On a welding column, a saddle plate rides up and down on rails at the column's sides; this piece ties the plate to the two roller blocks of one rail. Measure back from the plate's rear face and up from the lower block's centre. The blocks sit at 62 mm back, heights 0 and 250, each with four M8 threads on a 40 mm square. The plate offers M8 screws at heights -35, 72, 179 and 286. At the bottom of travel a 25 mm rubber buffer, 106 mm back, must meet the piece at height -89. It also carries a cable box on two M4 screws (56 back, 298 up; 20 back, 256 up), passes two 8 mm cables at 22 back, 271 up, and takes an M5 earth screw at 60 back, 180 up. Each block pushes or pulls square to the rail's face with up to 2.2 kN. The yearly need is 30.

The piece is a flat plate with its edge against the saddle plate and its face on the blocks. Each block bends it with 2.2 kN x 62 mm = 136 N m. At 20 mm thickness, some 150 mm of its height carries that at about 14 MPa.

The edge joint governs. Prying over half the thickness, 136 N m / 10 mm puts 13.6 kN on the two nearest screws, 6.8 kN each, so the M8 threads go 16 mm deep into the edge.

The block screws are sunk 9 mm. The lower edge lies at -89 and runs back past the buffer, so that the buffer meets solid plate. A 17 mm hole passes both cables side by side.

6061-T6 keeps the lifted mass down and mills quickly. The plate is milled in two vises, which reach both the face and the tapped edge, and left bright.

The part in CadQuery (millimetres):

```python
"""Far cheek. As finished, its edge on the saddle plate is x = -100 and +x runs back; y = 0 lies 90 above the lower block's centre; the blocks bear on z = 0."""

import math
import cadquery as cq

PITCH = {3: 0.5, 4: 0.7, 5: 0.8, 6: 1, 8: 1.25, 10: 1.5, 12: 1.75, 16: 2, 20: 2.5}
CLEAR = {3: 3.4, 4: 4.5, 5: 5.5, 6: 6.6, 8: 9, 10: 11, 12: 13.5, 16: 18}
SINK = {5: 10, 6: 11, 8: 15, 10: 18, 12: 20}


def corners(x, y, centre=(0, 0)):
    return [(centre[0] + a * x, centre[1] + b * y) for a in (-1, 1) for b in (-1, 1)]


BASE_T = 10
SEAT_Z = 25
RING_RELIEF = 1
RING_H = 35
DISC_T = 20
DISC_Z = BASE_T + SEAT_Z + RING_H + RING_RELIEF
FOOT_T = 20
FOOT_Z = DISC_Z + DISC_T
COLUMN_Z = FOOT_Z + FOOT_T
LIFT_RAIL_X = 38
BLOCK_30 = (60, 45, 6, 110, 71, 40, 40)
LIFT_STOP = (25, 82, 40)
BUFFER_H = 30
LIFT_RANGE = (-400, 1200)
BOOM_Z = 760
SADDLE_X = 100
SADDLE_V = (-150, 220)
CHEEK_T = 20
CHEEK_BACK = -20
CHEEK_LOBE = (-48, 124)
CHEEK_LOW = COLUMN_Z + LIFT_STOP[2] + BUFFER_H - BOOM_Z - LIFT_RANGE[0]
CHEEK_BOLT_VS = [-125 + 107 * k for k in range(4)]
LIFT_BLOCK_VS = (-90, 160)
SADDLE_BOX_AT = (62, 187)
SADDLE_BOX_HOLES = [(-18, 21), (18, -21)]
CHEEK_CABLE_AT, CHEEK_CABLE_D = (78, 181), 17
SADDLE_EARTH_AT = (40, 90)


def blind_threads(body, plane, points, size, depth):
    core = round(size - PITCH[size] + 0.01, 1)
    return (
        body.copyWorkplane(plane)
        .pushPoints(points)
        .hole(size, depth)
        .pushPoints(points)
        .hole(core, depth + math.ceil(3 * PITCH[size]))
    )


LIFT_BLOCK_BOLTS = [p for v in LIFT_BLOCK_VS for p in corners(BLOCK_30[5] / 2, BLOCK_30[6] / 2, (LIFT_RAIL_X, v))]


def cheek():
    """The outline is shared with the cheek on the column's other side, whose rear lobe trips the lift's limit switches; here the lobe trips nothing."""
    lobe, shoulder = CHEEK_LOBE
    low, high = CHEEK_LOW, SADDLE_V[1]
    body = (
        cq.Workplane("XY")
        .polyline([(SADDLE_X, low), (SADDLE_X, high), (CHEEK_BACK, high), (CHEEK_BACK, shoulder), (lobe, shoulder), (lobe, low)])
        .close()
        .extrude(CHEEK_T)
        .edges("|Z and <X")
        .fillet(5)
        .edges(cq.selectors.NearestToPointSelector((CHEEK_BACK, high, CHEEK_T / 2)))
        .fillet(5)
        .edges(cq.selectors.NearestToPointSelector((CHEEK_BACK, shoulder, CHEEK_T / 2)))
        .fillet(12)
    )
    body = (
        body.copyWorkplane(cq.Workplane("XY", origin=(0, 0, CHEEK_T)))
        .pushPoints(LIFT_BLOCK_BOLTS)
        .cboreHole(CLEAR[8], SINK[8], 9)
    )
    edge = cq.Workplane("YZ", origin=(SADDLE_X, 0, CHEEK_T / 2))
    body = blind_threads(body, edge, [(v, 0) for v in CHEEK_BOLT_VS], 8, 16)
    return (
        body.copyWorkplane(cq.Workplane("XY", origin=(0, 0, CHEEK_T)))
        .pushPoints([(SADDLE_BOX_AT[0] + u, SADDLE_BOX_AT[1] + v) for u, v in SADDLE_BOX_HOLES])
        .hole(4)
        .pushPoints([CHEEK_CABLE_AT])
        .hole(CHEEK_CABLE_D)
    )


result = cheek().pushPoints([SADDLE_EARTH_AT]).hole(5).mirror("YZ")
```
